Four removable arms of a racing quadcopter are gripped from below by this piece; the craft's floor grips them from above. Measure from the centre of the board stack, x across, y toward the tail, in mm.

Each arm is 15 wide and 4 thick. M3 bolts pass up through this piece and the arm into threads in the floor, at (±15.25, ±15.25), and at (±25.96, -22.61) in front or (±24.03, 24.83) behind. The arm's inner end is slotted open round the inner bolt, so a bolt head alone would have little to bear on. An arm lifting with 10 N at its motor can pull its inner bolt with about 41 N.

Screws at (±15.25, ±33.5) hold the floor's posts and must stay within reach of a key from below. The craft lands on this side, on grass or concrete. Quantity: 2,000 a year.

Only the arm roots need support, so the plate is a cross and not a full rectangle. Its four lobes are 14 mm wide, just inside the 15 mm arms, and end 18 mm from the inner bolts, 5 mm past the outer ones. The centre of the nearest post screw is 5.3 mm from a lobe's flank, so a key reaches it with the plate in place.

I cut it by laser from 1.9 mm 7075-T6 sheet, then tumble and anodise it. The sheet bridges the slot in each arm root and spreads the 41 N of the inner bolt over both prongs. All eight bolt holes are plain 3.2 mm clearance, since the threads are in the floor above.

The inside corners between lobes have a 12 mm radius, so a hard landing finds no sharp notch to start a crack. A 12 mm hole in the middle, where no arm reaches, takes out weight.

The model, in CadQuery:

```python
"""Clamp plate."""

from math import radians, tan
import cadquery as cq

M3_CLEAR = 3.2
PLATE_T = 1.9
STACK = 30.5 / 2  # the standard 30.5 square of flight boards
EAR = 5  # corner radius at the lobes' ends
LOBE_L = 18
CLAMP_LOBE_W = 14
CROTCH_R = 12
CENTRE_HOLE_D = 12  # lightens the plate
FRONT_SWEEP, REAR_SWEEP = 34.5, 47.5
ARM_BOLT_X = 13
CORNERS = [((STACK, -STACK), -FRONT_SWEEP), ((-STACK, -STACK), 180 + FRONT_SWEEP),
           ((-STACK, STACK), 180 - REAR_SWEEP), ((STACK, STACK), REAR_SWEEP)]
ARMS = [cq.Location((x, y, 0), (0, 0, 1), heading) for (x, y), heading in CORNERS]
FRONT, REAR = ARMS[0], ARMS[3]  # the left pair


def arm_point(arm, x, y):
    """The plate's (x, y) of a point given along and across an arm."""
    return (arm * cq.Location((x, y, 0))).toTuple()[0][:2]


ARM_BOLTS = [arm_point(arm, ARM_BOLT_X, 0) for arm in ARMS]
STACK_BOLTS = [bolt for bolt, _ in CORNERS]


def lobe(arm, width):
    """The outer corners of the lobe over an arm's root."""
    return [arm_point(arm, LOBE_L, side * width / 2) for side in (-1, 1)]


def lobe_flank(arm, offset_y, x):
    """Where the line that runs beside an arm's middle crosses x."""
    (x0, y0), (x1, y1) = arm_point(arm, 0, offset_y), arm_point(arm, LOBE_L, offset_y)
    return x, y0 + (x - x0) * (y1 - y0) / (x1 - x0)


def lobe_crotch(width):
    """Where the front and the rear lobe meet at the side."""
    gap = lobe_flank(FRONT, width / 2, 0)[1] - lobe_flank(REAR, -width / 2, 0)[1]
    return lobe_flank(FRONT, width / 2, gap / (tan(radians(FRONT_SWEEP)) + tan(radians(REAR_SWEEP))))


w = CLAMP_LOBE_W
side = [*lobe(FRONT, w), lobe_crotch(w), *lobe(REAR, w)]
other_side = [(-x, y) for x, y in reversed(side)]
corners = [lobe_flank(FRONT, -w / 2, 0), *side, lobe_flank(REAR, w / 2, 0), *other_side]

# a cross under the four arm roots
plate = cq.Workplane("XY").polyline(corners).close().extrude(PLATE_T)
# the lobes' ends lie outside the stack's bolts, the crotches between them
plate = plate.edges("|Z").filter(lambda e: abs(e.Center().x) > STACK).fillet(EAR)
plate = plate.edges("|Z").filter(lambda e: abs(e.Center().x) < STACK and abs(e.Center().y) < STACK).fillet(CROTCH_R)

result = (
    plate.faces(">Z").workplane(origin=(0, 0, 0))
    .pushPoints(STACK_BOLTS + ARM_BOLTS).hole(M3_CLEAR)
    .faces(">Z").workplane(origin=(0, 0, 0))
    .hole(CENTRE_HOLE_D)
)
```
